A gate lock is screwed to a box that the fabricator has welded into the steel gate. Design the box. Datum: the outside cylinder's axis on the mounting face; x runs toward the closing edge.
- Bay: made to suit the box, up to 150 mm high, centred on the key at y = -6.5, and from x = 50 back to x = -100 at most; frame 30 mm deep.
- The lock's case covers x = -50 to 50 and y = -48.2 to 48.2.
- A guard tube, 40 mm outside, is welded in at the datum.
- M3 weld nuts (pilot 4.5 mm) at (-41, ±36).
- The lock's end plate, 70 mm wide, lies on the box's end at x = 46.5 and reaches 21 mm down. M4 weld nuts (pilot 6 mm) sit behind it at y = ±22, 12 mm down.
- The lock turns over for the other hand; the key must stay at one height.
- Load: 1000 N across the gate, 4 mm in front of x = 50.
- Outdoors; 60,000 a year.

The box must weld to a steel frame and give the lock a flat, stiff seat, so it is a folded tray of 1.5 mm S355, open toward the outside. At 29 mm deep it stays within the 30 mm frame.

Its 126 mm width is centred on the key, not on the cylinder, so turning it over keeps the key's height. That leaves 8.3 mm beside the case on the narrower side. The length is 128 mm.

At this volume a progressive die pierces the blank and forms the long sides; the ends follow on a brake. Square reliefs keep the bends from meeting at the corners, and 0.3 mm seams remain between the walls.

The holes are 40.2 mm for the guard, and 4.6 and 6.1 mm for the nuts' pilots, so each part centres itself for welding. The end holes start 9 mm below the face, well clear of the bend.

The model, in CadQuery:

```python
"""Box. The origin is the middle of its mounting face, at x = -17.5, y = -6.5 from the brief's datum; z points toward the lock."""

import cadquery as cq

SHEET, PLATE, BEND_R = 1.5, 2, 1.2
SLIP = 0.1
CASE_L = 100
MOUNT_HOLES = [(-41, 36), (-41, -36)]
WALL_X = CASE_L / 2 - SHEET
FLANGE_HOLES = [(22, -12), (-22, -12)]
FACEPLATE_X = WALL_X - PLATE
BOX_L, BOX_W, BOX_H, SEAM = 128, 126, 29, 0.3
GUARD_D = 40
WELD_NUTS = {3: (7.5, 3, 4.5, 0.55), 4: (9, 3.5, 6, 0.65)}  # DIN 929: flats, height, pilot's diameter and height
BOX_X, BOX_HOLE = FACEPLATE_X - BOX_L / 2, GUARD_D + 2 * SLIP
PLUG_Y = -6.5
NUT_HOLE = {thread: nut[2] + SLIP for thread, nut in WELD_NUTS.items()}
UP = (True, True, False)

bend = BEND_R + SHEET
room = (
    cq.Workplane("XY", origin=(0, 0, -SHEET - BOX_H))
    .box(BOX_L - 2 * SHEET, BOX_W - 2 * SHEET, BOX_H, centered=UP)
    .faces(">Z")
    .edges()
    .fillet(BEND_R)
)
reliefs = cq.Workplane("XY").rarray(BOX_L, BOX_W, 2, 2).box(2 * bend, 2 * bend, 2 * bend)  # corner reliefs
seams = (
    cq.Workplane("XY", origin=(0, 0, -BOX_H))
    .rarray(BOX_L - 2 * SHEET - SEAM, BOX_W - SHEET, 2, 2)
    .box(SEAM, SHEET, BOX_H, centered=UP)
)
box = (
    cq.Workplane("XY", origin=(0, 0, -BOX_H))
    .box(BOX_L, BOX_W, BOX_H, centered=UP)
    .faces(">Z")
    .edges()
    .fillet(bend)
    .cut(room)
    .cut(reliefs)
    .cut(seams)
)
box = (
    box.copyWorkplane(cq.Workplane("XY", origin=(-BOX_X, -PLUG_Y, 0)))
    .pushPoints([(0, 0)])
    .circle(BOX_HOLE / 2)
    .pushPoints(MOUNT_HOLES)
    .circle(NUT_HOLE[3] / 2)
    .cutThruAll()
)
box = (
    box.copyWorkplane(cq.Workplane("YZ", origin=(FACEPLATE_X - BOX_X, -PLUG_Y, 0)))
    .pushPoints(FLANGE_HOLES)
    .circle(NUT_HOLE[4] / 2)
    .cutBlind(-SHEET)
)

result = box
```
